The wheel column of our tool grinder swivels on the cross slide and is set in steps of 30°. This part fixes each setting.

The column's foot has an upright 8 mm hole, 62 mm from the swivel axis. It runs 34 mm from a flat seat, 28 mm across, down to the joint with the slide. The slide has twelve 8 mm holes on the same circle, each 8 mm deep from the joint.

The operator lifts the part out by hand, turns the column and drops it in again, several times a day and in dry abrasive dust. A bolt then clamps the column. If that bolt is left loose, the 50 N grinding force, 180 mm from the axis, comes on this part: 50 x 180 / 62 = 145 N across the joint. We build 60 machines a year, with one in each.

The pin has to find its hole, seat and come out by hand, so it is one turned piece with a plain head.

- **Shank:** 7.96 mm in 8 mm holes. It slides freely, and the play in both holes lets the column turn 0.04 / 62 = 0.0006 rad, or 0.04°, either way.
- **Length:** 41 mm under the head. That is 34 through the foot and 7 into the slide, 1 short of the hole's floor, so the head seats and not the tip.
- **Tip:** the last 1.5 mm tapers to 6 mm, which finds the hole as the column comes round.
- **Head:** 20 mm across and 11 high. It sits wholly on the 28 mm seat, and its top edge is rounded 2 mm for the fingers.

Shear at the joint is 145 / 49.8 = 2.9 MPa, so C45 needs no hardening. It is blackened.

CAD program (build123d, mm):

```python
"""Index pin."""

from build123d import *

X, Y, Z, ORIGIN = Vector(1, 0, 0), Vector(0, 1, 0), Vector(0, 0, 1), (0, 0, 0)
INDEX_D = 8


def facing(place, way):
    """A frame at place whose z points along way."""
    way = Vector(way)
    return Plane(origin=place, x_dir=Y if abs(way.X) > 0.5 else X, z_dir=way).location


def figure(plane, outline):
    """A sketch through corners of (u, v), or (u, v, size): a positive size rounds the corner, a negative one chamfers it."""
    with BuildSketch(plane) as section:
        with BuildLine():
            Polyline([p[:2] for p in outline], close=True)
        make_face()
        for u, v, size in (p for p in outline if len(p) == 3 and p[2]):
            corner = section.vertices().sort_by_distance((u, v, 0))[0]
            if size > 0:
                fillet(corner, size)
            else:
                chamfer(corner, -size)
    return section.sketch


def turned(profile, at=ORIGIN, way=Z, mode=Mode.ADD, arc=(0, 360)):
    """A closed outline of (r, z) revolved about way."""
    frame = Plane(facing(at, way) * Rot(0, 0, arc[0]))
    revolve(figure(Plane(frame.origin, frame.x_dir, -frame.y_dir), profile), Axis(frame.origin, frame.z_dir), arc[1] - arc[0], mode=mode)


with BuildPart() as pin:
    turned([(0, -41), (3, -41), (INDEX_D / 2 - 0.02, -39.5), (INDEX_D / 2 - 0.02, 0), (10, 0, -0.5), (10, 11, 2), (0, 11)])

result = pin.part
```
